Three status lamps sit on a circuit board behind a module's front, facing up. Their light has to show as three separate dots on the front face. x is measured forward from the front flange's outer face, y from the centreline, z from the board's top.

- Lamps at x = -3.5, y = 14, 18.5 and 23, up to 1.2 mm tall.
- The steel flange is 0.8 mm thick. Its opening runs from y = 12.45 to 24.55 and from z = 20.45 upward, open at the top.
- The plastic front fits against the flange afterwards. Its back has a recess 1.2 mm deep, y = 10.45 to 26.55, z = 20.45 to 24.8.
- From the recess three 2.7 mm holes lead out at z = 22, in line with the lamps. The front face is about 2.6 mm ahead of the flange.
- No screws or glue.
- 100,000 a year.

One clear polycarbonate moulding carries all three lights, made in a polished tool. Three bars, 2.5 mm square, stand over the lamps with their feet 1.4 mm above the board. Each ends in a 45° face that turns the light forward. Polycarbonate reflects totally beyond about 39°, so the face needs no coating.

A common neck joins the bars and passes through the flange's opening. Just in front of the flange it widens by 2 mm on each side into ears 1 mm thick. The part drops in from above, and when the front goes on, the ears are trapped in its recess with 0.2 mm of play.

From the ears three round noses, 2.4 mm in diameter, run through the holes and end about level with the face. Their 0.3 mm chamfers help them find the holes.

The neck lets some light cross from one lamp to the next. That is the price of a single part, and it has to be judged on a sample.

The model, in CadQuery:

```python
"""Light pipe. Three bars stand over the lamps and turn their light forward by a face at 45 degrees. Its ears lie between front flange and bezel.
Here the flange's outer face is at x = 210 and the board's top at z = 8."""

import cadquery as cq

LENGTH = 210
HALF = 36
DEPTH = 217
BOARD_Z, BOARD_T = 6.4, 1.6
DECK = BOARD_Z + BOARD_T
CURVE = [(214.6, -HALF), (216.6, -26), (DEPTH, -16), (215.6, -4), (213.5, 6), (212.6, 17), (212.9, 27), (214.5, HALF)]
LAMP_Y, LAMP_Z, LAMP_X, PIPE, EAR = (14, 18.5, 23), 30, 206.5, 2.5, (2, 1)
NECK_Y, NECK_Z = (LAMP_Y[0] - PIPE / 2, LAMP_Y[-1] + PIPE / 2), (LAMP_Z - PIPE / 2, LAMP_Z + PIPE)

x0, x1, foot = LAMP_X - PIPE / 2, LAMP_X + PIPE / 2, DECK + 1.4

pipe = cq.Workplane("XY")
for x, ear, length in ((x1, 0, LENGTH - x1), (LENGTH, *EAR)):
    neck = cq.Workplane("XY", origin=(x, NECK_Y[0] - ear, NECK_Z[0])).box(
        length, NECK_Y[1] - NECK_Y[0] + 2 * ear, NECK_Z[1] - NECK_Z[0], centered=False
    )
    pipe = pipe.union(neck)

for y in LAMP_Y:
    bar = (
        cq.Workplane("XZ", origin=(0, y, 0))
        .polyline([(x0, foot), (x1, foot), (x1, LAMP_Z + PIPE / 2), (x0, LAMP_Z - PIPE / 2)])
        .close()
        .extrude(PIPE / 2, both=True)
    )
    pipe = pipe.union(bar)

pins = (
    cq.Workplane("YZ", origin=(LENGTH, 0, 0))
    .pushPoints([(y, LAMP_Z) for y in LAMP_Y])
    .circle(PIPE / 2 - 0.05)
    .extrude(CURVE[5][0] - LENGTH)
)
pipe = pipe.union(pins).faces(">X").edges().chamfer(0.3)

result = pipe
```
